A small space in the left tail panel has to hold a servo and the first hinge of its control surface. Design the rib that does both.

Datum: the hinge axis at the lever's root-side face; x along the panel away from its root, y aft, z up.

- Panel: NACA 0010, leading edge y -111, chord 175, skins 0.9 mm.
- Spar: 10 mm tube at y -71, z 0.
- Servo: case x 5 to 40, y -54 to -24, 10 thick, centred at z -2.6 and tilted 1.6° with the lower skin, aft end up; ear screws at x 24, y -57 and -21; arm at x 0 to 2, 12 long, swinging 32° either side of straight down about y -46; lead's plug at x -2 to 5, y -34 to -26, 3.6 thick. It goes in from below.
- Lid: 52 x 44 x 1, flush below, x -4 to 48, y -61 to -17; screws at x 44, y -39 and at x 1, y -23.
- Rear web: y -10.9 to -7.9, with an opening 3.6 wide and 7.1 high at x 33.
- Hinge: bronze bush, 4 outside and 3 long, at x 33. The hinge rod also runs in the panel's closing rib, at x -15.

A servo stalled at full throw pulls 118 N along the chord. -20 to 55 °C. 150 a year.

Servo and hinge pull against each other, so one piece should hold both. Not all of the 118 N stays inside it: the lever is 32 mm nearer the root than this hinge, so the closing rib takes a share, which comes back through the skins. The lug is reckoned with the whole. A rib, a box and a lug in one body, in a panel about 18 mm thick, call for sintered PA12.

The rib proper is 4.6 mm thick, fills the section between the skins and has a 10.2 mm hole for the spar. The box beside it opens downward. The servo's case has 0.2 mm of room at its edges and 2.5 mm of wall above it. Its ears are held by 2.2 mm tapping screws in 1.7 mm pilot holes, and two more hold the lid in its recess.

A lug 3 mm wide and 6.8 mm high passes through the web's opening to the hinge. Beside the 4.1 mm bush hole 3 x 2.7 mm is left, so 118 N gives 15 MPa, well under PA12's yield of about 45, and half of the 30 or so that is left at 55 °C. Room is cut away for the servo's arm and for its lead's plug.

The part in build123d (millimetres):

```python
"""Left tail servo rib.

It is drawn from the panel's origin, with x toward the root: the brief's datum lies at (-100, 1115, 0), and the brief's x runs toward -x.
"""

import math
from collections import namedtuple
from functools import cache
from build123d import *

ply, laminate = 3, 2
bond = 0.1  # glue line
tapping_pilot = 1.7
Panel = namedtuple("Panel", "root tip lead_root lead_tip trail_root trail_tip thick camber flap_from flap_to flap_chord flap_nose lug throw arm horn")
span = 3000
tip_cap = 10
boom_x = 617
tail_slope = 30
apex_cap = 16
tail_length = boom_x / math.cos(math.radians(tail_slope))
wing = Panel(120, span / 2 - laminate - tip_cap, -160, -82, 189, 159, 0.12, 0.03, 742, 1483, 82, 10.2, 4, 20, 14, 25)
tail = Panel(38, tail_length - apex_cap, 1000, 1024, 1178, 1178, 0.10, 0, 100, 602, 63, 6.4, 3.4, 25, 12, 15)  # its pushrod stands 9 under the skin
flap_gap = 14
hinge_inset = 31
skin = 0.9
plug_depth = 10
hinge_bush = 4
spar_y, spar_d, tail_spar_d, tail_spar_share = 8, 20, 10, 0.23
root_rib_w = 14
inner_rib_x = 370
boom_rib_w = 28
servo_rib_t = 4.6
link_length = 46
servo_x, servo_y, servo_t, servo_ear_x, servo_ear_ys, servo_lead_y = (5, 40), (-8, 22), 10, 24, (-11, 25), 16
lid_x = (-4, 48)
lid_y = (-15, 29)
lid_t = 1
lid_screws = ((44, 7), (1, 23))
tongue_x = 16
Stiffener = namedtuple("Stiffener", "panel x0 x1 y0 y1")
stiffener_t = 3
stiffener_lap = 7
inner_bay, outer_bay = (wing.root + root_rib_w, boom_x - boom_rib_w / 2), (boom_x + boom_rib_w / 2, wing.tip - plug_depth)
stiffener_rows = {
    "Inner": [Stiffener(wing, inner_bay[0], inner_rib_x - laminate / 2, -132, -132), *(Stiffener(wing, *inner_bay, y, y) for y in (-103, -71, -40, -4, 25, 56, 87, 118, 149))],
    "Outer": [Stiffener(wing, outer_bay[0], 1140, -100, -84), *(Stiffener(wing, *outer_bay, *ys) for ys in ((-68, -58), (-36, -34), (-5, -5), (22, 22))), Stiffener(wing, wing.flap_from + 51, outer_bay[1], 50, 44),
              *(Stiffener(wing, outer_bay[0], wing.flap_from - flap_gap - laminate, y, y) for y in (54, 86, 118, 146))],
    "Tail": [Stiffener(tail, tail.flap_from + 51, tail.tip - plug_depth, *ys) for ys in ((1054, 1069), (1080, 1088))]}
stiffeners = {f"{bay} stiffener {letter}": row for bay, rows in stiffener_rows.items() for letter, row in zip("ABCDEFGHJK", rows)}


def rod(a, b, d):
    return Solid.make_cylinder(d / 2, (Vector(b) - Vector(a)).length, Plane(Vector(a), z_dir=Vector(b) - Vector(a)))


def slab(xs, ys, zs):
    return Solid.make_box(*(abs(b - a) for a, b in (xs, ys, zs)), Plane((min(xs), min(ys), min(zs))))


def cut(*bodies):
    for body in bodies:
        add(body, mode=Mode.SUBTRACT)


def join(*bodies):
    for body in bodies:
        add(body)


def curve(points):
    return Edge.make_spline([Vector(p) for p in points], parameters=list(range(len(points))))


def closed(*runs):
    """A wire through runs of points: a spline for each run, and straight lines between them."""
    edges = []
    for run, after in zip(runs, runs[1:] + runs[:1]):
        if len(run) > 1:
            edges.append(curve(run))
        if (Vector(run[-1]) - Vector(after[0])).length > 1e-6:
            edges.append(Edge.make_line(run[-1], after[0]))
    return Wire(edges)


def spot(place, *point):
    return (place * Pos(*point)).position


def edges_at(panel, x):
    share = (x - panel.root) / (panel.tip - panel.root)
    return panel.lead_root + share * (panel.lead_tip - panel.lead_root), panel.trail_root + share * (panel.trail_tip - panel.trail_root)


def foil_point(panel, x, u, side, depth=0.0):
    """A NACA four-digit section, with a trailing edge two skins thick; u is the share of the chord, side 1 or -1 the face."""
    lead, trail = edges_at(panel, x)
    chord = trail - lead

    def outside(u):
        half = 5 * panel.thick * (0.2969 * math.sqrt(u) - 0.126 * u - 0.3516 * u ** 2 + 0.2843 * u ** 3 - 0.1036 * u ** 4) * chord + skin * u
        mean = panel.camber * chord * (u * (0.8 - u) / 0.16 if u < 0.4 else (0.2 + 0.8 * u - u * u) / 0.36)
        return Vector(x, lead + u * chord, mean + side * half)

    if u in (0, 1):
        return Vector(x, trail, side * (skin - depth)) if u else Vector(x, lead + depth, 0)
    along = (outside(u + 1e-6) - outside(u - 1e-6)).normalized()
    return outside(u) + Vector(0, along.Z, -along.Y) * depth * side


def share_at(panel, x, y):
    lead, trail = edges_at(panel, x)
    return (y - lead) / (trail - lead)


def foil_z(panel, x, y, side, depth=0.0):
    return foil_point(panel, x, share_at(panel, x, y), side, depth).Z


def mid_z(panel, x, y):
    return (foil_z(panel, x, y, 1) + foil_z(panel, x, y, -1)) / 2


def foil_run(panel, x, side, depth=0.0, upto=1.0):
    return [foil_point(panel, x, upto * (k / 24) ** 2, side, depth) for k in range(25)]


def foil_wire(panel, x, depth=0.0, upto=1.0):
    return closed(foil_run(panel, x, 1, depth, upto)[::-1] + foil_run(panel, x, -1, depth, upto)[1:])


def foil_body(panel, x0, x1, depth=0.0, upto=1.0):
    return Solid.make_loft([foil_wire(panel, x, depth, upto) for x in (x0, x1)], True)


def mid_point(panel, x, y):
    return Vector(x, y, mid_z(panel, x, y))


def hinge_point(panel, x):
    return mid_point(panel, x, edges_at(panel, x)[1] - panel.flap_chord)


@cache
def flap_at(panel):
    """The frame of an aileron or ruddervator: x along its hinge from the horn's outer face, y toward the trailing edge."""
    start, end = hinge_point(panel, panel.flap_from), hinge_point(panel, panel.flap_to)
    aft = Vector(start.X, edges_at(panel, start.X)[1], 0) - start
    return Location(Plane(start, (end - start).normalized(), (end - start).cross(aft).normalized()))


def flap_skin(panel, x, y, side, depth=0.0):
    """The height of the skin in the flap's frame."""
    z = 0
    for _ in range(3):
        p = spot(flap_at(panel), x, y, z)
        z = spot(flap_at(panel).inverse(), p.X, p.Y, foil_z(panel, p.X, p.Y, side, depth)).Z
    return z


def flap_length(panel):
    return panel.flap_to - panel.flap_from - laminate


def lug_xs(panel):
    """The three hinges, in the flap's frame."""
    return [laminate + x for x in (hinge_inset, flap_length(panel) / 2, flap_length(panel) - hinge_inset)]


def web_y(panel):
    """The front face of the rear web, in the flap's frame."""
    return -panel.flap_nose - 1.5 - ply


@cache
def servo_at(panel):
    """The servo's frame within the flap's: x along its shaft, and its flat side parallel to the lower skin."""
    ahead, behind = (flap_skin(panel, servo_ear_x, y - link_length, -1) for y in lid_y)
    slope = (behind - ahead) / (lid_y[1] - lid_y[0])
    z = ahead - slope * lid_y[0] + servo_t / 2 + lid_t
    return Pos(0, -math.sqrt(link_length ** 2 - (z - panel.arm + panel.horn) ** 2), z) * Rot(math.degrees(math.atan(slope)), 0, 0)


def bay_at(panel):
    return flap_at(panel) * servo_at(panel)


def spar_ends(panel):
    if panel is wing:
        return mid_point(wing, inner_rib_x - 6, spar_y), mid_point(wing, wing.tip + 4, spar_y)
    return tuple(foil_point(tail._replace(thick=0), x, tail_spar_share, 0) for x in (tongue_x - 6, tail.tip + 5))


def spar_body(panel, grow=2 * bond):
    a, b = spar_ends(panel)
    return rod(a - (b - a).normalized() * bond, b + (b - a).normalized() * bond, (spar_d if panel is wing else tail_spar_d) + grow)


def opening(u, v, w, l, r):
    """A round, a slot or a rounded rectangle, as a face."""
    with BuildSketch() as hole:
        with Locations((u, v)):
            if w == l == 2 * r:
                Circle(r)
            elif l == 2 * r:
                SlotOverall(w, l)
            elif r:
                RectangleRounded(w, l, r)
            else:
                Rectangle(w, l)
    return hole.face()


def round_hole(u, v, d):
    return u, v, d, d, d / 2


inside = skin + bond  # depth of the ribs' edges under the outer skin


def rib_window(panel, x, y):
    """A round hole between two stiffeners, for lightness and for leads."""
    return opening(*round_hole(y, mid_z(panel, x, y), min(20, round(foil_z(panel, x, y, 1) - foil_z(panel, x, y, -1)) - 10)))


def stiffener_y(row, x):
    return row.y0 + (row.y1 - row.y0) * (x - row.x0) / (row.x1 - row.x0)


def lap_z(panel, x, y):
    """The floor of a rib's slot, on which a stiffener rests."""
    return max(foil_z(panel, x, y, 1, inside) - stiffener_lap, mid_z(panel, x, y))


def rib_slots(panel, x):
    ys = [stiffener_y(row, x) for row in stiffeners.values() if row.panel is panel and row.x0 < x < row.x1]
    return [opening(y, lap_z(panel, x, y) + 10, stiffener_t + 0.5, 20, 0) for y in ys]


def lug_station(panel, k):
    return spot(flap_at(panel), lug_xs(panel)[k], 0, 0).X


def behind_web(panel):
    return flap_at(panel) * slab((-60, 800), (web_y(panel) - bond, 200), (-50, 50))


@cache
def servo_rib(panel):
    """The first hinge rib, with the servo's bay."""
    bay, hinge, lug_x, half = bay_at(panel), flap_at(panel), lug_xs(panel)[0], servo_t / 2 + bond
    with BuildPart() as rib:
        add(bay * slab((lid_x[0] - 3, lid_x[1] + 3), (lid_y[0] - 2, 45), (-12, half + 2.5)))
        add(hinge * slab((lug_x - servo_rib_t / 2, lug_x + servo_rib_t / 2), (-300, 0), (-40, 40)))
        add(foil_body(panel, panel.flap_from - 20, panel.flap_from + 70, inside, 0.9), mode=Mode.INTERSECT)
        cut(behind_web(panel))
        join(hinge * slab((lug_x - 1.5, lug_x + 1.5), (web_y(panel) - 2, 0), (-panel.lug, panel.lug)), hinge * rod((lug_x - 1.5, 0, 0), (lug_x + 1.5, 0, 0), 2 * panel.lug))
        cut(spar_body(panel), hinge * rod((0, 0, 0), (50, 0, 0), hinge_bush + bond))
        cut(bay * slab((lid_x[0] - 0.3, lid_x[1] + 0.3), (lid_y[0] - 0.3, lid_y[1] + 0.3), (-15, -half)))  # the lid's seat
        cut(bay * slab((servo_x[0] - 0.2, servo_x[1] + 0.2), (servo_y[0] - 0.2, servo_y[1] + 0.2), (-10, half)))  # the case
        cut(bay * slab((servo_ear_x - 4.2, servo_ear_x + 4.2), (servo_ear_ys[0] - 3.2, servo_ear_ys[1] + 3.2), (-10, 1)))  # its ears
        cut(bay * slab((-1, servo_x[0]), (-9.5, 9.5), (-10, half)), bay * slab((lid_x[0] - 4, servo_x[0]), (servo_lead_y - 4.2, servo_lead_y + 4.2), (-15, 2.2)))  # its arm and plug
        cut(*(bay * rod((servo_ear_x, y, 0), (servo_ear_x, y, 6.3), tapping_pilot) for y in servo_ear_ys))
        cut(*(bay * rod((x, y, -10), (x, y, 2), tapping_pilot) for x, y in lid_screws))
        if panel is wing:
            x = lug_station(wing, 0)
            cut(*(Solid.extrude(Plane.YZ * face, (x + 20, 0, 0)) for face in (*(rib_window(wing, x, y) for y in (-81, -51, -20)), *rib_slots(wing, x))))
    return rib.part


piece = servo_rib(tail)

with BuildPart() as twin:
    add(piece.mirror(Plane.YZ))

result = twin.part
```
